While one hand turns the front of a keyless drill chuck, the other holds this rear grip still. Measured forward from the grip's back face:

- It sits on a hardened journal of 27.97 mm that passes right through. A thin-walled taper socket lies inside the journal and must not be squeezed.
- The journal has a blind hole, 2.55 mm in diameter and 2 mm deep, centred at 4 mm, to take the turning load.
- A sleeve with a 44.5 mm rim begins at 8.5 mm and turns against the grip. Chips should be kept out of the gap between them.
- Hand torque is up to 6 N·m, with oily fingers.
- Nothing may stand out from the round outline, which may be up to 55 mm across.
- It must come off for servicing.

The shop needs 10,000 a year.

The load is only a hand's, so free-cutting steel 11SMnPb30 will do without hardening. The collar is turned and knurled from tube, drilled, tapped and blackened.

A press fit would squeeze the socket, so the 28 mm bore slips on with 0.03 mm of play. An M4 x 10 dog-point screw keys it, set 0.2 mm off the floor of the hole. Nothing clamps the screw there, so it must be bought with a locking patch, or drilling could shake it out. At 6 N·m the point carries 6 / 13.1 mm = 460 N, or about 100 MPa on 2.5 x 1.8 mm.

The hub is 8 mm long with the thread at its middle, which leaves 2 mm of steel on each side. An outside diameter of 48.5 mm buries the screw 2 mm deep. In front, a 46 mm cup reaches 4 mm over the sleeve's rim with a 0.75 mm gap, so chips have to turn a corner to get in.

The model, in CadQuery:

```python
"""Collar."""

from math import ceil, cos, radians, sin
import cadquery as cq

EDGE = 0.5  # chamfer of edges
KNURL_TEETH, KNURL_ROW, KNURL_DEPTH = 130, 1.1, 0.35  # diamond knurl, 30 degrees: teeth round, row to row, depth
COLLAR_D, COLLAR_L = 48.5, 12.5
CUP_D = 46
HUB_L = 8
SET_D = 4
JOURNAL_D = 28


def knurl_grooves(d, z0, z1):
    """What the knurling wheels press out of a diameter: a sleeve lined with rows of four-sided pits."""
    rows = ceil((z1 - z0) / KNURL_ROW)

    def node(i, j):
        r, a = d / 2 - (KNURL_DEPTH if (i + j) % 2 else 0.01), radians(180 * i / KNURL_TEETH)
        return cq.Vector(r * cos(a), r * sin(a), z0 + j * KNURL_ROW)

    def polygon(points):
        return cq.Wire.makePolygon(points, close=True)

    column = [cq.Face.makeFromWires(polygon([node(j % 2, j), node(j % 2 + i, j), node(j % 2, j + k)]))
              for j in range(rows + 1) for i in (-1, 1) for k in (-1, 1) if 0 <= j + k <= rows]
    places = [cq.Location(cq.Vector(0, 0, 0), cq.Vector(0, 0, 1), 360 * n / KNURL_TEETH) for n in range(KNURL_TEETH)]
    flanks = [face.moved(place) for place in places for face in column]
    sleeve = cq.Solid.makeCylinder(d / 2 + 1, rows * KNURL_ROW, cq.Vector(0, 0, z0))
    bottom, outside, top = sorted(sleeve.Faces(), key=lambda f: f.Center().z)
    ends = [cq.Face.makeFromWires(end.outerWire(), [polygon([node(i, j) for i in range(2 * KNURL_TEETH)])])
            for end, j in ((bottom, 0), (top, rows))]
    return cq.Solid.makeSolid(cq.Shell.makeShell([*flanks, *ends, outside]))


collar = (
    cq.Workplane("XY")
    .circle(COLLAR_D / 2)
    .extrude(COLLAR_L)
    .edges("%CIRCLE")
    .chamfer(EDGE)
    .faces(">Z")
    .workplane(origin=(0, 0, COLLAR_L))
    .cboreHole(JOURNAL_D, CUP_D, COLLAR_L - HUB_L)
    .edges("%CIRCLE")
    .edges(cq.selectors.RadiusNthSelector(0))
    .chamfer(EDGE)
)
# tapped for the set screw
collar = collar.cut(cq.Workplane("YZ").center(0, HUB_L / 2).circle(SET_D / 2).extrude(COLLAR_D))

result = collar.cut(cq.Workplane(obj=knurl_grooves(COLLAR_D, 0, COLLAR_L)), clean=False)
```
